A facade robot wets the glass just above its 720 mm wide brush. This part feeds the nozzles and holds them in line.

It must:
- fit between two end plates whose inner faces are 756 mm apart, with a sealing ring 1 mm thick and 13 mm across at each end;
- take an M8 × 1 fitting through each plate, which reaches 7 mm into it;
- carry flat-fan nozzles with an M4 shank 4 mm long, a seal 7 mm across and a height of 7 mm; each sprays 120° wide and passes 0.075 l/min, and the pump's share for them is 0.6 l/min;
- wet the brush's whole width without gaps, its axis 40 mm from the glass and the jets pointing 30° down;
- hold 4 bar, outdoors.

Thirty are needed a year.

A thick-walled square extrusion is pipe and nozzle holder in one: sawn from 6063, tapped and anodised. A round tube would give the nozzles' seals no flat face.

The flow sets eight nozzles: 0.6 / 0.075. With a section 15 square, a nozzle's mouth stands 14.5 from the axis, and its jet travels about 31.7 to the glass. There it is 2 × 31.7 × tan 60° = 110 wide. At a pitch of 92 the fans overlap, and together they wet 7 × 92 + 110 = 754.

The bore is 7, which is also the core hole for M8 × 1, so both ends are tapped without boring. It leaves walls of 4, as long as the nozzles' shanks: nearly six turns of M4. The edges are rounded by 3, which leaves a flat 9 wide for the 7 seals, and the 15 square ends back the 13 rings.

The length is 756 − 2 × 1 = 754.

CAD program (CadQuery, mm):

```python
"""Spray bar. A manifold profile, whose flat face seats the nozzles' seals."""

import cadquery as cq

HEAD_HALF = 378
SPRAY_W = 15
SPRAY_BORE = 7
NOZZLES = range(-322, 323, 92)
SEAL_T = 1
SPRAY_HALF = HEAD_HALF - SEAL_T

bar = (
    cq.Workplane("XY")
    .box(SPRAY_W, SPRAY_W, 2 * SPRAY_HALF, centered=(True, True, False))
    .edges("|Z")
    .fillet(3)
    .faces(">Z")
    .workplane(origin=(0, 0, 0))
    .hole(SPRAY_BORE)
)

for end in ("<Z", ">Z"):
    bar = bar.faces(end).workplane(origin=(0, 0, 0)).hole(8, 12)  # M8 x 1

nozzle_holes = (
    cq.Workplane("YZ")
    .pushPoints([(0, SPRAY_HALF + y) for y in NOZZLES])
    .circle(4 / 2)
    .extrude(SPRAY_W)
)

result = bar.cut(nozzle_holes)
```
